Each of the twelve teeth in a servo motor's stator needs a cap on its rear end, between steel and coil: 240,000 a year. Measure x outward from the motor's axis along the tooth, and z up from the steel's end face.

The tooth's stem is 4.6 mm wide. Its shoe ends at x = 13.9 and its root runs from 24 to 26.2, in a notch 6 to 7.2 wide in a ring-shaped yoke that lies flush. The root has a 1.3 hole at x = 25. Pegs 1.22 across and 0.25 high stand at x = 16.5 and 22.

The coil is 84 turns of 0.49 wire, building 0.9 deep at the shoe and 3.7 at the yoke. Its two ends are soldered to 0.64 square pins, 6.5 long, at x = 25.1, y = ±2.6. A circuit board rests at z = 6 with the pins through it. The cap must also stop the tooth as it slides into the yoke from the rear. Neighbours sit 30° apart. A liner of 0.18 paper wraps each side of the coil, ends 0.05 short of the line midway to the next tooth, and stands 1.5 above the steel beside the stem. The winding reaches 95 °C and is potted.

PBT-GF30 V0 insulates, stands the winding's heat and moulds well in thin walls. The mould parts at the face that lies on the steel, so cheeks and bed draw one way and the key the other.

The bed is as wide as the stem and 1.8 mm high, with R0.3 edges for the wire. The inner cheek is 0.8 thick and 3.6 high, enough for the shallow end of the coil. The outer cheek is 2.2 thick and 6 high: the coil peaks at 1.8 + 3.7 = 5.5 mm, and the board rests on the cheek's top. It is 12.4 wide, so it overhangs the notch and stops the tooth on the yoke, yet stays inside its 30° sector.

A 1.15 mm key, 2.5 long, enters the root's hole, and two pockets clear the pegs. At each pin the cheek drops to 4 mm, which leaves 2 mm under the board for the wrapped wire. The pins press into round 0.82 bores, where only their corners cut in.

CAD program (CadQuery, mm):

```python
"""Insulator. Caps the rear end of a tooth, over the last sheet's pegs, and takes the pins."""

import math
import cadquery as cq

TEETH = 12
TOOTH_W = 4.6
SHOE_BACK = 13.9
YOKE_IN = 24
DIMPLES = [(16.5, 0), (22, 0)]
DIMPLE_D = 1.2
DIMPLE_H = 0.25
KEY_AT = 25
KEY_HOLE = 1.3
KEY_L = 2.5
KEY_PLAY = 0.15
KEY_TIP = 0.25
LINER_T = 0.18
FLAP_GAP = 0.05
BED_H, BED_R, CHEEK_DRAFT = 1.8, 0.3, 0.55
INNER_CHEEK_T, INNER_CHEEK_H, OUTER_CHEEK_T, OUTER_CHEEK_H = 0.8, 3.6, 2.2, 6
TERMINAL_L = 6.5
TERMINAL_BORE = 0.82
TERMINAL_FOOT = 1.2
TERMINAL_AT = (YOKE_IN + OUTER_CHEEK_T / 2, 2.6)
TERMINAL_NOTCH_W = 2.6
TERMINAL_SHELF = 4


def tan(angle):
    return math.tan(math.radians(angle))


HALF_PITCH = 180 / TEETH
TERMINALS = [(TERMINAL_AT[0], way * TERMINAL_AT[1]) for way in (-1, 1)]


def sector_side(x):
    """How far a tooth's winding may reach sideways at x, under its liner's flap."""
    return x * tan(HALF_PITCH) - FLAP_GAP - LINER_T


def insulator_body(cheek_t, cheek_w):
    """The coil's bed between two cheeks; the outer one stands on the tooth's root."""
    bed = (
        cq.Workplane("XY", origin=(SHOE_BACK, 0, 0))
        .box(KEY_AT - SHOE_BACK, TOOTH_W, BED_H, centered=(False, True, False))
        .edges("|X and >Z")
        .fillet(BED_R)
    )
    inner_cheek = cq.Workplane("XY", origin=(SHOE_BACK - INNER_CHEEK_T, 0, 0)).box(
        INNER_CHEEK_T, 2 * sector_side(SHOE_BACK - INNER_CHEEK_T), INNER_CHEEK_H, centered=(False, True, False)
    )
    outer_cheek = (
        cq.Workplane("XY", origin=(YOKE_IN + cheek_t / 2, 0, 0))
        .rect(cheek_t, cheek_w)
        .extrude(OUTER_CHEEK_H, taper=CHEEK_DRAFT)
    )
    return bed.union(inner_cheek).union(outer_cheek)


def rear_insulator_body():
    """Its wide cheek stops the tooth on the yoke, carries the connection board, and is notched where the wire goes to its pins."""
    notches = (
        cq.Workplane("XY", origin=(0, 0, TERMINAL_SHELF))
        .pushPoints(TERMINALS)
        .rect(2 * OUTER_CHEEK_T, TERMINAL_NOTCH_W)
        .extrude(OUTER_CHEEK_H)
    )
    return insulator_body(OUTER_CHEEK_T, 2 * sector_side(YOKE_IN)).cut(notches)


key = (
    cq.Workplane("XY", origin=(KEY_AT, 0, 0))
    .circle((KEY_HOLE - KEY_PLAY) / 2)
    .extrude(-KEY_L)
    .faces("<Z")
    .edges()
    .chamfer(KEY_TIP)
)
dimples = cq.Workplane("XY").pushPoints(DIMPLES).circle(DIMPLE_D / 2 + KEY_PLAY).extrude(DIMPLE_H + KEY_PLAY)
bores = (
    cq.Workplane("XY", origin=(0, 0, TERMINAL_FOOT))
    .pushPoints(TERMINALS)
    .circle(TERMINAL_BORE / 2)
    .extrude(TERMINAL_L)
)
insulator = rear_insulator_body().union(key).cut(dimples).cut(bores)

result = insulator
```
